Inside the cabinet of a paper testing bench, a small toothed belt drives a roller. Technicians open the cabinet with the power on, so the belt must be covered. Datum: the upper pulley's axis and the face of the plate behind the belt, in mm.

- Upper pulley: 41.7 across its flanges. Lower pulley: 16.2 across, 79 below. The belt is 9 wide.
- The furthest turning part ends 26.3 from the plate.
- The plate is 70 wide and reaches 114 below the axis.
- A table lies 15.2 above the axis; the upper pulley rises through a slot in it. A block screwed onto the table covers the slot from above.
- Two pillars, 30 long with M4 threads, stand on the plate 24 to each side and 35 below the axis.
- No gap over 4 mm towards a hand.
- It comes off with two screws; 50 a year.

The belt needs a lid with walls, but not on every side. The upper pulley stands taller than the space under the table, so a top wall would hit it. I leave the top open and stop the guard 0.5 mm under the table, which closes it together with the block over its slot.

The other three sides are folded from one laser-cut blank of 1.21 mm galvanised steel. Inside a cabinet that needs no paint.

The guard is 69 mm wide and 128.7 mm high, which covers the plate down to its lower edge. Its floor rests on the 30 mm pillars and so clears the shaft's end by 3.7 mm. The walls are 30.7 mm deep and stop 0.5 mm short of the plate, so the pillars and not the edges set its position, and no finger fits in.

Two 4.5 mm holes take the screws.

The part in CadQuery (millimetres):

```python
"""Belt guard. Lies on its back, whose outside is z = 0, 31.2 from the plate behind the belt; z runs towards that plate.
y runs up from the shaft, and the table plate closes its top."""

import cadquery as cq

GAUGE_18 = 1.21
PLATE = 4.76
CLEAR = {3: 3.4, 4: 4.5, 5: 5.5, 6: 6.6, 8: 9, 10: 11}
SIDES = (-1, 1)
TABLE = 900
DECK = TABLE - PLATE
SEAM = 0.5
CHEEK_HALF = 35
ROLLER_D = 40
FEED_Z = TABLE - ROLLER_D / 2
MOTOR_DROP = 79
GUARD_PILLAR, GUARD_PILLARS = 30, (24, -35)

CHEEK_TOP, CHEEK_BOTTOM = DECK - FEED_Z, -MOTOR_DROP - CHEEK_HALF

depth = GUARD_PILLAR + GAUGE_18 - SEAM
side, top, bend = CHEEK_HALF - SEAM, CHEEK_TOP - SEAM, 2 * GAUGE_18

# back with its two side walls
walls = (
    cq.Workplane("XZ", origin=(0, top, 0))
    .moveTo(-side, depth)
    .lineTo(-side, bend)
    .tangentArcPoint((-side + bend, 0), relative=False)
    .lineTo(side - bend, 0)
    .tangentArcPoint((side, bend), relative=False)
    .lineTo(side, depth)
    .lineTo(side - GAUGE_18, depth)
    .lineTo(side - GAUGE_18, bend)
    .tangentArcPoint((side - bend, GAUGE_18), relative=False)
    .lineTo(-side + bend, GAUGE_18)
    .tangentArcPoint((-side + GAUGE_18, bend), relative=False)
    .lineTo(-side + GAUGE_18, depth)
    .close()
    .extrude(top - CHEEK_BOTTOM - bend)
)

# back with its bottom wall
floor = (
    cq.Workplane("YZ")
    .moveTo(top, 0)
    .lineTo(CHEEK_BOTTOM + bend, 0)
    .tangentArcPoint((CHEEK_BOTTOM, bend), relative=False)
    .lineTo(CHEEK_BOTTOM, depth)
    .lineTo(CHEEK_BOTTOM + GAUGE_18, depth)
    .lineTo(CHEEK_BOTTOM + GAUGE_18, bend)
    .tangentArcPoint((CHEEK_BOTTOM + bend, GAUGE_18), relative=False)
    .lineTo(top, GAUGE_18)
    .close()
    .extrude(side - bend, both=True)
)

# clearance holes for the pillar screws
holes = (
    cq.Workplane("XY")
    .pushPoints([(s * GUARD_PILLARS[0], GUARD_PILLARS[1]) for s in SIDES])
    .circle(CLEAR[4] / 2)
    .extrude(GAUGE_18)
)

result = walls.union(floor).cut(holes)
```
